When its latch is lifted, the door of an air purifier should spring ajar by about 9 mm at the latch end, 290 mm from the hinge, so that fingers can get behind it. Design the small spring element that does this. It sits on a plastic peg 4 mm in diameter and 6 mm high, which rises from a 5.6 mm shoulder 33 mm from the hinge axis. The shut door's inner edge, a flange 3 mm thick, stands 5 mm from the peg's axis, 2.2 to 5.2 mm above the shoulder. The door may stay shut for months. It goes on by hand, without glue, 60,000 times a year.

An opening of 9 mm at 290 mm is 1 mm at 33 mm, so the door has to squeeze the element by 1 mm. With the flange 5 mm from the peg's axis, that makes it a ring of 6 mm radius.

Silicone suits a part that stays compressed for months, because it takes little permanent set. The ring is 12 mm across and 6 high, so the whole flange edge bears on its straight side. Being round, it works in any position on the peg.

The bore narrows from 3.8 to 3.6 mm and grips the 4 mm peg by stretch alone. The top outer edge has a 0.8 mm radius. It is pressed from a weighed charge in an open-and-shut mould.

The model, in build123d:

```python
"""Door buffer. Squeezed beside the hinge, it pushes the unlatched door 9 ajar."""

import math
from build123d import *

BUFFER_D = 12
BUFFER_H = 6


def polar(r, angle):
    return r * math.sin(math.radians(angle)), -r * math.cos(math.radians(angle))


def profile(points, plane=Plane.XY):
    """A polygon; a third number at a corner rounds it."""
    with BuildSketch(plane) as sketch:
        Polygon(*[p[:2] for p in points], align=None)
        for x, y, radius in (p for p in points if len(p) > 2):
            fillet(sketch.vertices().sort_by_distance((x, y, 0))[0], radius)
    return sketch.sketch


def turned(points, start=180, end=540):
    """A profile of (radius, z) revolved about z, between two angles round the body."""
    with BuildPart() as body:
        revolve(profile(points, Plane((0, 0, 0), x_dir=polar(1, start), z_dir=polar(1, start - 90))), Axis.Z, end - start)
    return body.part


with BuildPart() as buffer:
    add(turned([(1.9, 0), (BUFFER_D / 2, 0), (BUFFER_D / 2 - 0.1, BUFFER_H, 0.8), (1.8, BUFFER_H)]))

result = buffer.part
```
